Door for a control cabinet that stands in cardboard dust. It closes an opening 527 mm wide and 364 mm high and lies flush with the front. Sizes run from the opening's edges and the front face.

- Pivots: 8 mm shoulders, 6 mm long, standing into the opening from above and below, 23 mm from the hinge-side edge and 16 mm behind the face. They belong to screws with 13 mm heads, put in from inside the cabinet once the door is in place; a 3 mm washer on the lower one carries the door.
- Lock: a 22 mm boss, 45 mm from the lock-side edge and 221 mm above the lower edge, with two M4 screws 50 and 85 mm below it.
- Stop: a strip 350 mm high, centred, reaches 17 mm into the opening on the lock side, 1.9 mm behind the face.
- A hollow rubber seal fills a 3 mm gap all round.
- Conduit: the robot arm's flexible conduit, 18 mm thick, is plugged into the panel beside the hinge side. It crosses the height of the door's top edge about 65 mm from the hinge-side edge and 50 mm in front of the face.
- Pallet: a pallet stacked with cartons may stand 306 mm in front of the face. It reaches from 206 mm inside the lock-side edge to past the hinge side.
- It must open past 90°.
- Someone may lean on the open door with 100 N.
- Needed: 120 a year.

The door is one piece of 1.9 mm DC01 with a flange folded back along its top and bottom. The flanges stiffen it and carry the pivots, so no hinges are needed.

Taking 3 mm off each edge for the seal gives 521 x 358 mm. The flanges are 28 mm deep, enough for 8.3 mm pivot holes 16 mm behind the face. The pivot shoulders cross the 3 mm gap and still reach 3 mm into the door, more than the sheet's thickness.

The two sides stay flat. On the lock side a flange would strike the stop strip, while the plain sheet lands on it and comes flush. Between the flanges are 354 mm, so the 350 mm strip fits. On the hinge side the flat edge swings in behind the front, and the door opens to about 110°. At about 40° it meets the arm's conduit, so to open it fully, switch the power off, unplug the conduit and lay it aside first. If a loaded pallet stands in front, take it away too: the lock's handle meets its cartons at about 45°.

The lock has a 22.3 mm hole and two of 4.5 mm.

CAD program (FreeCAD, mm):

```python
"""Left door. A flush door with a flange above and below, on two pivots.

The opening runs from x = -668 (lock side) to -141 (hinge side) and from z = 236 to 600. The front face is y = -390, and +Y looks into the cabinet.
"""

import FreeCAD as App
import Part
from FreeCAD import Vector

CLEAR = {3: 3.4, 4: 4.5, 5: 5.5, 6: 6.6, 8: 9, 10: 11, 12: 13.5}  # clearance holes, ISO 273
DOWN = Vector(0, 0, -1)
BACK = Vector(0, 1, 0)
THIN = 1.9
CAB_X = (-700, 500)
CAB_Y = 390
OPENING_Z, PANEL_X, MULLION, GAP = (236, 600), 116, 25, 3
DOOR_FLANGE, PIVOT_HOLE = 28, 8.3
LOCK_IN = 42
LOCK_UP = 40
LOCK_SCREWS = (-50, -85)
PANEL_HOLE = 22.3  # for 22 mm buttons, IEC 60947-5-1


class LeftDoor:
    """The opening of a door: hinge side, lock side, bottom, top, and the face it lies in."""
    HINGE, LOCK, Z0, Z1, FACE, LOCK_Z = -PANEL_X - MULLION, CAB_X[0] + 32, *OPENING_Z, -CAB_Y, 417
    PIVOT = (HINGE - 23, FACE + 16)
    SPINDLE = (LOCK + GAP + LOCK_IN, FACE, LOCK_Z + LOCK_UP)


def block(inset, radius):
    """A block behind the front face, with its upper and lower front edges rounded."""
    front = y + inset
    box = Part.makeBox(x1 - x0 + 2 * inset, DOOR_FLANGE, z1 - z0 - 2 * inset,
                       Vector(x0 - inset, front, z0 + inset))
    edges = [e for e in box.Edges if e.BoundBox.YMax < front + 0.01 and e.BoundBox.XLength > 1]
    return box.makeFillet(radius, edges)


def drill(shape, points, way, d, depth, start=0.25):
    """Holes that enter at these points and run that way."""
    holes = [Part.makeCylinder(d / 2, depth + 2 * start, p - way * start, way) for p in points]
    return shape.cut(holes)


door = LeftDoor

x0, x1 = door.LOCK + GAP, door.HINGE - GAP
y, z0, z1 = door.FACE, door.Z0 + GAP, door.Z1 - GAP

# the sheet is bent with an inside radius of its own thickness
sheet = block(0, 2 * THIN).cut(block(THIN, THIN))

sheet = drill(sheet, [Vector(*door.PIVOT, z) for z in (z1, z0 + THIN)], DOWN, PIVOT_HOLE, THIN)
sheet = drill(sheet, [Vector(*door.SPINDLE)], BACK, PANEL_HOLE, THIN)
lock_screws = [Vector(*door.SPINDLE) + Vector(0, 0, at) for at in LOCK_SCREWS]
sheet = drill(sheet, lock_screws, BACK, CLEAR[4], THIN)

result = sheet
Part.show(result)
```
